We need the arm that holds a laser welding head beside a robot's tool flange. Datum: the flange axis, on the face where your part sits.

- An adapter on the flange has a 40 mm spigot, 5 mm long, and an 8 mm dowel 50 mm from the axis, toward the head. Six M8 × 55 screws on a 100 mm circle, with the dowel midway between two, pass the adapter's 25 mm and go 15 mm into the flange's threads.
- The head's mounting plate lies parallel to the axis, 218 mm from it. It is held by four M6 × 20 screws at 13 and 39 mm either side of centre, which clamp 5 mm of plate, and located by two 6 mm pins at ±54 mm. All six lie 12 mm ahead of the datum face.

The head weighs about 15 kg. The wrist drive can put up to 500 N m through your part, bending it toward and away from the flange. Surroundings: spatter and fume.

The part joins two faces at right angles: a round one on the flange and a narrow edge under the head. A flat plate spans them, with a foot along the edge under the head, because the plain edge is too thin for the head's joint, as worked out below. I mill both in one piece from 6061 bar, 60 mm thick. The plate is 24 mm thick, so the pins sit in the middle of its edge.

It is 125 mm wide, rounded about the flange axis. A 70 × 100 mm window saves about 0.4 kg at the far end of the arm. Beside it two legs of 27.5 mm remain. Even with the full 500 N m there, bending is 500,000 / (55 × 24² / 6) ≈ 95 MPa, against a yield near 275. On a plain 24 mm edge, four M6 at 9 kN would hold the joint shut only to 36,000 × 24 / 6 = 144 N m. That is 356 short of the drive's 500, so the edge has a foot 56 mm deep and 24 mm high, standing out 16 mm on both faces, with eight M6 in two rows 18 mm either side of the pins' line. These hold to 72,000 × 56 / 6 ≈ 670 N m. The foot adds about 0.26 kg, and its roots have a 5 mm radius, since the legs' bending runs into them.

I ask the designer of the head's mounting plate for the same eight holes in place of the four, again with 5 mm of plate under the heads. The plate must also cover the whole foot, from 16 mm behind the datum face to 40 mm ahead of it.

The M8 heads are sunk 9 mm, just below the surface. Threads in the edge are 17 mm deep, and the pin holes are reamed 0.03 mm under size to grip. The piece is tumbled to break its edges, then anodised.

The model, in build123d:

```python
"""Head bracket. X runs along the flange axis, away from the flange, and Z toward the head. The datum face is x = 205."""

import math
from typing import NamedTuple
from build123d import *

X = Vector(1, 0, 0)
Z = Vector(0, 0, 1)
FLIP = Rot(180, 0, 0)


def facing(origin, z_dir, x_dir):
    return Plane(origin, x_dir, z_dir).location


FLANGE_OUT = 180
PITCH = {3: 0.5, 4: 0.7, 5: 0.8, 6: 1, 8: 1.25, 10: 1.5, 12: 1.75, 16: 2, 20: 2.5}
TAP_DRILL = {3: 2.5, 4: 3.3, 5: 4.2, 6: 5, 8: 6.8, 10: 8.5, 12: 10.2, 16: 14, 20: 17.5}
CLEARANCE = {3: 3.4, 4: 4.5, 5: 5.5, 6: 6.6, 8: 9, 10: 11, 12: 13.5, 16: 17.5, 20: 22}
COUNTERBORE = {3: 6.5, 4: 8, 5: 10, 6: 11, 8: 15, 10: 18, 12: 20, 16: 26, 20: 33}
PIN_D = 6
PIN_HOLE = 10
LEAD_IN = 1  # chamfer on pilots, seats and shaft ends


class Screws(NamedTuple):
    """A set of like screws. Each place lies under a head, with z pointing away from the work; grip is what the screw clamps."""
    name: str
    d: int
    length: int
    grip: float
    places: list
    standard: str = "ISO4762"

    def at(self, place, name=None):
        return self._replace(name=name or self.name, places=[place * p for p in self.places])


def ring(place, circle, count, start=0.5):
    return [place * Rot(0, 0, 360 * (k + start) / count) * Pos(circle / 2, 0, 0) for k in range(count)]


def spots(z_dir, points):
    return [Plane(p, z_dir=z_dir).location for p in points]


TOOL_D = 125
TOOL_CIRCLE = 100
TOOL_DOWEL = 8
BEAM_OUT = 280
ADAPTER_T, HEAD_BRACKET_T = 25, 24
HEAD_BRACKET_FROM = FLANGE_OUT + ADAPTER_T
HEAD_FOOT_DEEP, HEAD_FOOT_HIGH, HEAD_FOOT_ROW, HEAD_FOOT_R = 56, 24, 18, 5  # row: from the pins' line to each row of screws; r: at the foot's roots
TOOL_FACE = facing((FLANGE_OUT, 0, 0), X, Z)
TOOL_SCREWS = Screws("Head screw", 8, 55, 40, ring(Pos(0, 0, 40), TOOL_CIRCLE, 6))
BACK_PLATE_T = 12
BODY_DEEP = 50
BACK_PLATE_FACE = BEAM_OUT - BODY_DEEP
BACK_PLATE_SCREWS = Screws("Back plate screw", 6, 20, 5, spots(Z, [(HEAD_BRACKET_FROM + HEAD_BRACKET_T / 2 + s * HEAD_FOOT_ROW, y, BACK_PLATE_FACE - 7) for s in (-1, 1) for y in (-39, -13, 13, 39)]))
BRACKET_PINS = spots(Z, [(HEAD_BRACKET_FROM + HEAD_BRACKET_T / 2, s * 54, BACK_PLATE_FACE - BACK_PLATE_T) for s in (-1, 1)])
DOWEL_UNDER = 0.03


def outline(points, plane=Plane.XY, radius=0):
    """A closed sketch through points, with its corners rounded."""
    with BuildSketch(plane) as sketch:
        with BuildLine():
            Polyline(*points, close=True)
        make_face()
        if radius:
            fillet(sketch.vertices(), radius)
    return sketch.sketch


def turned(points, place=Location()):
    """A solid of revolution from (radius, height) points, about the z of place."""
    with BuildPart() as solid:
        revolve(outline(points, Plane.XZ), Axis.Z)
    return place * solid.part


def solid_of(points, place=Location()):
    """The same, filled to the axis."""
    return turned([(0, points[0][1]), *points, (0, points[-1][1])], place)


def seat(d, deep, place, lead=LEAD_IN, above=12):
    """What a bore with a lead-in takes away below the face z = 0 of place."""
    return solid_of([(d / 2, -deep), (d / 2, -lead), (d / 2 + lead, 0), (d / 2 + lead, above)], place)


def drilled(d, deep, top=0):
    return [(0, -deep - 0.3 * d), (d / 2, -deep), (d / 2, top), (0, top)]


def thread_depth(screws):
    return math.ceil(screws.length - screws.grip + 1.5 * PITCH[screws.d])


def tapped(screws, through=0):
    """The holes that these screws go into; through: the wall's thickness if they pass it."""
    d, deep = screws.d, thread_depth(screws)
    tool = solid_of([(d / 2, -through - 1), (d / 2, 0)]) if through else turned(drilled(TAP_DRILL[d], deep + math.ceil(2 * PITCH[d]), -deep)[:-1] + [(d / 2, -deep), (d / 2, 0), (0, 0)])
    return [p * Pos(0, 0, -screws.grip) * tool for p in screws.places]


def passing(screws, sunk=0):
    """The holes that these screws pass; sunk: the height of the counterbore."""
    r, head = CLEARANCE[screws.d] / 2, COUNTERBORE[screws.d] / 2
    tool = solid_of([(r, -screws.grip - 1), (r, 0)] + [(head, 0), (head, sunk)] * bool(sunk))
    return [p * tool for p in screws.places]


def pin_holes(pins, tight=False):
    """The holes of these dowels in the piece that grips them, or in the one that slips over them."""
    return [turned(drilled(PIN_D - DOWEL_UNDER * tight, PIN_HOLE), p if tight else p * FLIP) for p in pins]


def through(d, place, deep):
    return solid_of([(d / 2, -deep - 1), (d / 2, 1)], place)


DOWEL_HOLE = Pos(TOOL_CIRCLE / 2, 0, 60)
BRACKET_PILOT = 40

reach, face = BACK_PLATE_FACE - BACK_PLATE_T, facing((HEAD_BRACKET_FROM, 0, 0), -X, Z)
with BuildPart() as bracket:
    with BuildSketch(Plane.YZ.offset(HEAD_BRACKET_FROM)):
        Circle(TOOL_D / 2)
        Rectangle(TOOL_D, reach, align=(Align.CENTER, Align.MIN))
        with Locations((0, 130)):
            RectangleRounded(70, 100, 20, mode=Mode.SUBTRACT)
    extrude(amount=HEAD_BRACKET_T)
    with Locations((HEAD_BRACKET_FROM + HEAD_BRACKET_T / 2, 0, reach)):  # the foot, which keeps the head's joint shut
        Box(HEAD_FOOT_DEEP, TOOL_D, HEAD_FOOT_HIGH, align=(Align.CENTER, Align.CENTER, Align.MAX))
    fillet(bracket.edges().filter_by(Axis.Y).group_by(Axis.Z)[-2].sort_by(Axis.X)[1:3], HEAD_FOOT_R)  # its two roots
    add([seat(BRACKET_PILOT, HEAD_BRACKET_T + 1, face), through(TOOL_DOWEL, TOOL_FACE * DOWEL_HOLE, 90)], mode=Mode.SUBTRACT)
    add(passing(TOOL_SCREWS.at(TOOL_FACE), 10) + tapped(BACK_PLATE_SCREWS) + pin_holes(BRACKET_PINS, True), mode=Mode.SUBTRACT)

result = bracket.part
```
